Exhaust gas leaves our bioreactor through a condenser that stands on this tube. Gas rises in it at 4 L/min while condensed water runs back down. It is also the vessel's pressure relief and has no valve.

Heights are from the headplate's top face, offsets from the port's axis. A gland with a 10.1 mm bore guides the tube, which slides and turns in it. The gland's top is at +35 mm tight and +37 mm slack. A ferrule for 10 mm tube grips from −16 to −11 mm. The plate's underside is at −18 mm.

The condenser's collar is 14 mm across with an 8.1 mm bore. Its face is centred at +53.4 mm, 4 mm to the side, and tilted 18° so that the condenser leans away from the motor.

Worst load: 30 N sideways at +151 mm, when a hose is pushed on. Steam at 121 °C. We make 200 a year.

Two flows share this tube, so its bore comes first. The ferrule sets 10 mm outside, and a 1 mm wall leaves 8 mm, which meets the collar's bore almost without a step. Gas rises at 66,700 / 50.3 = 1,330 mm/s. I estimate that water still runs back at three times that flow, which needs a test.

The material is 316L tube, because the condensate returns to the culture. The upper end butts against the collar and is TIG-welded round its outside.

One bend of 18° turns the tube towards the condenser. Its centreline radius is 24 mm, so it begins at 41 − 24 × tan 9° = 37.2 mm, just above the slack gland. A radius of 26 mm would bring the bend into the gland. Below it the tube is straight, so it can slide and turn.

The lower end stands 2 mm below the plate, where water drips off freely.

At the gland's top the hose load gives 30 × 116 / 58 = 60 MPa, well under the steel's yield.

CAD program (FreeCAD, mm):

```python
"""Exhaust tube. The condenser's neck; it is turned in its gland to lean away from the motor. By estimate, not yet tested, condensate runs back down it against 12 L a minute. Never shut, it is the vessel's relief."""

import FreeCAD as App
import Part
from FreeCAD import Vector
from math import cos, radians, sin, tan

M16_TUBE = 10
TUBE_WALL = 1
LEAN = 18
GAS_TUBE_Z = -20
KINK_Z = 41
KINK_R = 24
GAS_TUBE_L = 13


def piped(path, d, wall=0):
    """Rod or tube along a line."""
    first = path.Edges[0]
    start = first.valueAt(first.FirstParameter)
    direction = first.tangentAt(first.FirstParameter)

    def rod(r):
        profile = Part.Wire([Part.makeCircle(r, start, direction)])
        return path.makePipeShell([profile], True, False)

    pipe = rod(d / 2)
    if wall:
        pipe = pipe.cut(rod(d / 2 - wall))
    return pipe


top = Vector(-GAS_TUBE_L * sin(radians(LEAN)), 0, KINK_Z + GAS_TUBE_L * cos(radians(LEAN)))
bend_z = KINK_Z - KINK_R * tan(radians(LEAN / 2))
bend = [
    Vector(KINK_R * (cos(radians(a)) - 1), 0, bend_z + KINK_R * sin(radians(a)))
    for a in (0, LEAN / 2, LEAN)
]
path = Part.Wire([
    Part.LineSegment(Vector(0, 0, GAS_TUBE_Z), bend[0]).toShape(),
    Part.Arc(*bend).toShape(),
    Part.LineSegment(bend[2], top).toShape(),
])

result = piped(path, M16_TUBE, TUBE_WALL)
Part.show(result)
```
